Where a column passes through the deck of an evaporator's removable hood, spilt water must be kept from running forward or sideways into the housing and sent out to the rear. The column is 80 mm wide; a flat collar round it extends 10 mm to the front and sides and begins to bend down 80 mm behind the column's front face, while the deck lies 2 mm above the collar and has a notch that clears the column by 1 mm and is open to the rear. The hood comes down from above at each service, water and acid vapour are present, and 100 instruments are built a year.

The gap is closed on three sides only, so the part is a U that stays open at the rear, where the water should leave. Closed-cell EPDM foam soaks up no water and springs back each time the hood is lifted. A laser cuts it from 3 mm sheet without a tool.

The hood squeezes it from 3 to 2 mm, by a third, so it still seals where deck and collar aren't quite parallel.

The strip is 6 mm wide and starts 3 mm from the column. That puts it 2 mm outside the edge of the deck's notch, so the deck covers its full width, and 1 mm inside the collar's edge. The arms end 80 mm behind the column's front face, where the flat of the collar ends; beyond that the foam would have no seat. The inner corners are rounded 3 mm and the outer ones 9 mm, which keeps the width even round the bends.

The model, in FreeCAD:

```python
"""Collar seal. Closed-cell EPDM foam between collar and deck, squeezed from 3 to 2: a dam at the front and the sides, open to the rear"""

import FreeCAD as App
import Part
from FreeCAD import Vector

SHEET, SHEET_R = 1.5, 1.5  # outer sheet and its inside bend radius
Y_HOOD = 598
Y_EAVE = Y_HOOD - SHEET
GASKET_T = 3
COLUMN_W = 80
Y_COLUMN = 515
SEAL_W = 6
SEAL_IN = 3

length = Y_EAVE - SHEET_R - Y_COLUMN


def rounded_block(out):
    """Block reaching out past the column at the front and the sides, its front corners rounded"""
    width = COLUMN_W + 2 * out
    block = Part.makeBox(width, length + out, GASKET_T, Vector(-width / 2, -out, 0))
    corners = [
        e for e in block.Edges
        if abs(e.CenterOfMass.z - GASKET_T / 2) < 1e-6 and e.CenterOfMass.y < 0
    ]
    return block.makeFillet(out, corners)


seal = rounded_block(SEAL_IN + SEAL_W).cut(rounded_block(SEAL_IN))

result = seal
Part.show(result)
```
